An inspection camera hangs over a belt from a column beside it, and this part bridges the distance. At each end it enters a round socket of 22.2 mm bore. The column's socket is 44 mm deep and the camera's is 22 mm deep, and their mouths face each other 70 mm apart. Two M4 screws come into the column's socket from the left, as seen from the camera, 12 and 34 mm from its mouth, and reach 7 mm past the bore's wall. A hand-turned M5 screw enters the camera's socket from above, 10 mm from its mouth, and reaches 9 mm in. Camera, lens and light weigh about 0.35 kg, with their centre 120 mm from the column socket's mouth. The camera must not turn about this part. Dark surfaces are wanted near the lens. Quantity: one a year.

Turning is prevented by letting the cross screws enter the boom, not just press on it. That asks for solid metal: the M5 screw goes 9 mm deep, so a tube would have too few threads.

The boom is a 22 mm bar of aluminium 6061-T6, faced to 44 + 70 + 22 = 136 mm. Half-millimetre chamfers lead it into the sockets.

From the camera's end, the M5 thread lies at 12 mm and the two M4 threads at 104 and 126 mm, a quarter turn away. They are tapped 11 and 10 mm deep, so no screw bottoms. A jig holds the quarter turn, which sets the camera level.

The load is slight: 3.4 N × 120 mm over 1045 mm³ gives 0.4 MPa. The diameter therefore serves the sockets and threads. Black anodising keeps reflections out of the picture.

The model, in FreeCAD:

```python
"""Boom, along z from the camera's end, with +x up. Its cross screws key it to the column's and the camera's sockets, so the camera cannot turn."""

import FreeCAD as App
import Part
from FreeCAD import Vector

RIGHT = Vector(1, 0, 0)
NEAR = Vector(0, -1, 0)
PITCH = {3: 0.5, 4: 0.7, 5: 0.8, 6: 1, 8: 1.25}
CORE = {3: 2.5, 4: 3.3, 5: 4.2, 6: 5, 8: 6.8}
THREAD_L = {3: 8, 4: 10, 5: 11, 8: 22}
LEAD_IN = 0.5
COLUMN_Y = 180
HEAD_SCREWS = (-48, -26)
BOOM_D = 22
BOOM_Y = (28, 164)
THUMB_Y = 40
OVERRUN = 1  # drills start this far outside the face


def holes(shape, points, way, d, depth):
    """Drills into the face that looks that way."""
    drills = [Part.makeCylinder(d / 2, depth + OVERRUN, p + way * OVERRUN, way * -1) for p in points]
    return shape.cut(drills)


def tapped(shape, points, way, size, depth=None):
    """Blind threads, drilled three pitches deeper."""
    depth = depth or THREAD_L[size]
    shape = holes(shape, points, way, CORE[size], depth + 3 * PITCH[size])
    return holes(shape, points, way, size, depth)


BOOM_THREADS = [Vector(0, -BOOM_D / 2, COLUMN_Y + y - BOOM_Y[0]) for y in HEAD_SCREWS]
THUMB_THREAD = Vector(BOOM_D / 2, 0, THUMB_Y - BOOM_Y[0])

part = Part.makeCylinder(BOOM_D / 2, BOOM_Y[1] - BOOM_Y[0])
part = part.makeChamfer(LEAD_IN, [e for e in part.Edges if isinstance(e.Curve, Part.Circle)])
part = tapped(part, BOOM_THREADS, NEAR, 4)
part = tapped(part, [THUMB_THREAD], RIGHT, 5)

result = part.removeSplitter()
Part.show(result)
```
